A 42 mm robotic ball rolls by shifting a low weight inside it. This part is that weight. Positions are from the ball's centre: X forward, Y left, Z up.

- At least 15 g, centred at least 9 mm below the centre.
- It lies in a pocket with a round floor of 17.8 mm radius. The flat side walls are at Y ±4.45 at Z +1.3 and close in by 0.75° a side downward.
- Stay below Z −4.
- Two motors cross the pocket along Y at X ±7, Z −2. Each is 8 mm wide and 6 mm high. A 1.5 mm axle crosses at X 0, Z −10.2. Touch none of them.
- A rib 2.8 mm wide stands on the left wall at X 6.16 and reaches in to Y 2.8. Another stands on the right wall, turned half round Z. Both widen by 0.75° a side downward.
- The walls have 1.8 mm holes at Z −13.8: X −2.8 on the left, X +2.8 on the right.
- No rattle, also after 0.8 m falls.
- 200,000 a year.

The pocket is small, so the part has to be dense and fill it closely. Die-cast zinc does both at this volume. About 2.46 cm³ at 6.7 g/cm³ gives some 16.5 g, centred about 10 mm below the ball's centre.

The casting rests on the round floor and keeps 0.1 mm from each side wall, so it drops in freely. A 3.2 mm pad on each side fills that play at the screw. Tightening a 1.7 mm thread-forming screw therefore pulls metal against the wall without bending it. A thread formed in zinc wants a hole of about 0.9 of the screw's diameter, here 1.5 mm. The pilots are therefore 1.45 mm at the middle and open outward with the draft, to 1.56 mm at the pads. Pilots of 1.25 mm would reach only 1.36 mm there, and the screw might bind or shear before it pulls the pad home.

Hollows leave 0.5 mm round the motors and the axle, and slots clear the two ribs by about 0.2 mm. The outline is drawn from the middle plane with 2° of draft to both sides, so two plain die halves form it. The side faces of the rib slots, some 1.7 mm deep, would drag in the die if they only followed the ribs' draft downward. So they too open outward by 2°, which adds 0.06 mm a side at the slot's mouth. Four 1.6 mm cored holes also pass through.

The model, in CadQuery:

```python
"""Ballast. Fills the pocket below the motors. A pad on each side meets the wall under its screw; motors and axle never touch it."""

import math
import cadquery as cq

UNIT_R, WALL = 18.9, 1.1  # outer radius and wall of the housing round the pocket
DRAFT = 0.75
SPLIT_Z = 1.3  # the height at which the pocket's half widths are given
TUB_IN, TUB_OUT = 4.45, 5.5  # half widths of the ballast pocket
TUB_FLOOR = UNIT_R - WALL
PINION_TEETH, GEAR_TEETH = 9, 36
FAST_MODULE, SLOW_MODULE = 0.25, 0.3
FAST_SET, SLOW_SET = 0.02, 0.04  # taken off the centre distances of the gears between motor and axle, which place the rib
AXLE_D = 1.5
PIN_RIB_W = 2.8
PIN_RIB_Y = 2.8
# seen from each side, with y pointing down
SIDES = [cq.Workplane(cq.Plane((0, 0, 0), (way, 0, 0), (0, way, 0))) for way in (1, -1)]
AXLE = cq.Vector(0, 10.2)
MOTOR = cq.Vector(7, 2)
FAR_MOTOR = cq.Vector(-MOTOR.x, MOTOR.y)
BALLAST_SCREW = cq.Vector(-2.8, 13.8)


def polar(radius, degrees):
    return cq.Vector(radius * math.cos(math.radians(degrees)), radius * math.sin(math.radians(degrees)))


def bearing(a, b):
    return math.degrees(math.atan2(b.y - a.y, b.x - a.x))


def lean(height, degrees=DRAFT):
    return height * math.tan(math.radians(degrees))


FAST_CENTRES = FAST_MODULE * (PINION_TEETH + GEAR_TEETH) / 2 - FAST_SET
SLOW_CENTRES = SLOW_MODULE * (PINION_TEETH + GEAR_TEETH) / 2 - SLOW_SET
SPAN = (MOTOR - AXLE).Length
SWING = math.degrees(math.acos((SLOW_CENTRES**2 + SPAN**2 - FAST_CENTRES**2) / (2 * SLOW_CENTRES * SPAN)))
CLUSTER = AXLE + polar(SLOW_CENTRES, bearing(AXLE, MOTOR) + SWING)
MOTOR_D = 8
MOTOR_FLATS = 6
BALLAST_TOP, BALLAST_PLAY, BALLAST_ROOM = 4, 0.1, 0.5  # play at the walls; room round motors and axle
BALLAST_PILOT = 1.45  # at the middle; with the draft about 0.9 of the screw's diameter, for a thread formed in zinc
BALLAST_PAD_D = 3.2
BALLAST_DRAFT, BALLAST_CORE_D = 2, 1.6
BALLAST_CORES = [(6.2, 9.6), (11.6, 8)]


def core_pin(diameter, degrees=BALLAST_DRAFT):
    """A round core from the middle outward, widening with the draft."""
    return cq.Solid.makeCone(diameter / 2, diameter / 2 + lean(TUB_OUT, degrees), TUB_OUT)


def motor_core(play=0):
    """The motor's round outline with two flats, drafted from the middle outward."""
    flat = (MOTOR_FLATS + play) / 2
    wide = flat + lean(TUB_OUT, BALLAST_DRAFT)
    return (
        cq.Workplane("YZ")
        .polyline([(-flat, 0), (flat, 0), (wide, TUB_OUT), (-wide, TUB_OUT)])
        .close()
        .extrude(MOTOR_D, both=True)
        .intersect(cq.Workplane(obj=core_pin(MOTOR_D + play)))
        .val()
    )


def place(side, core, points):
    return side.pushPoints(points).eachpoint(lambda loc: core.moved(loc), True)


def tub_slice(play=0):
    """A slice of the sphere, drafted upward, with so much play at its flat sides."""
    low, high = (TUB_IN - play + lean(z - SPLIT_Z) for z in (-UNIT_R, 0))
    return (
        cq.Workplane("YZ")
        .polyline([(-low, -UNIT_R), (low, -UNIT_R), (high, 0), (-high, 0)])
        .close()
        .extrude(UNIT_R, both=True)
        .intersect(cq.Workplane("XY").sphere(TUB_FLOOR))
    )


def pin_rib(play, top, draft):
    """The rib on the left wall, from its top down through the floor. With play, and draft toward the wall, it cuts the ballast's slot."""

    def section(grow):
        root = PIN_RIB_W / 2 + play + grow / math.cos(math.radians(draft))
        near, far = -grow, TUB_OUT + grow
        narrow, mouth = root + lean(near, draft), root + lean(far, draft)
        return [(-narrow, near), (narrow, near), (mouth, far), (-mouth, far)]

    return (
        cq.Workplane("XY", origin=(CLUSTER.x, PIN_RIB_Y - play, top))
        .polyline(section(0))
        .close()
        .workplane(offset=-UNIT_R)
        .polyline(section(lean(UNIT_R)))
        .close()
        .loft(ruled=True)
    )


cores = [(way * x, drop) for x, drop in BALLAST_CORES for way in (1, -1)]
screws = [BALLAST_SCREW, cq.Vector(-BALLAST_SCREW.x, BALLAST_SCREW.y)]

ballast = tub_slice(BALLAST_PLAY)
for side in SIDES:
    pad = side.pushPoints([BALLAST_SCREW]).circle(BALLAST_PAD_D / 2).extrude(TUB_OUT)
    ballast = ballast.union(pad.intersect(tub_slice()))

# the top falls away from the middle to both sides
eaves = -BALLAST_TOP - lean(TUB_OUT, BALLAST_DRAFT)
above = (
    cq.Workplane("YZ")
    .polyline([(0, -BALLAST_TOP), (TUB_OUT, eaves), (TUB_OUT, UNIT_R), (-TUB_OUT, UNIT_R), (-TUB_OUT, eaves)])
    .close()
    .extrude(1.5 * UNIT_R, both=True)
)
ballast = ballast.cut(above)

for side in SIDES:
    ballast = (
        ballast.cut(place(side, motor_core(2 * BALLAST_ROOM), [MOTOR, FAR_MOTOR]))
        .cut(place(side, core_pin(BALLAST_CORE_D), cores))
        .cut(place(side, core_pin(AXLE_D + 2 * BALLAST_ROOM), [AXLE]))
        .cut(place(side, core_pin(BALLAST_PILOT, DRAFT), screws))
    )

slot = pin_rib(2 * BALLAST_PLAY, -BALLAST_TOP, BALLAST_DRAFT)
ballast = ballast.cut(slot).cut(slot.rotate((0, 0, 0), (0, 0, 1), 180))

result = ballast
```
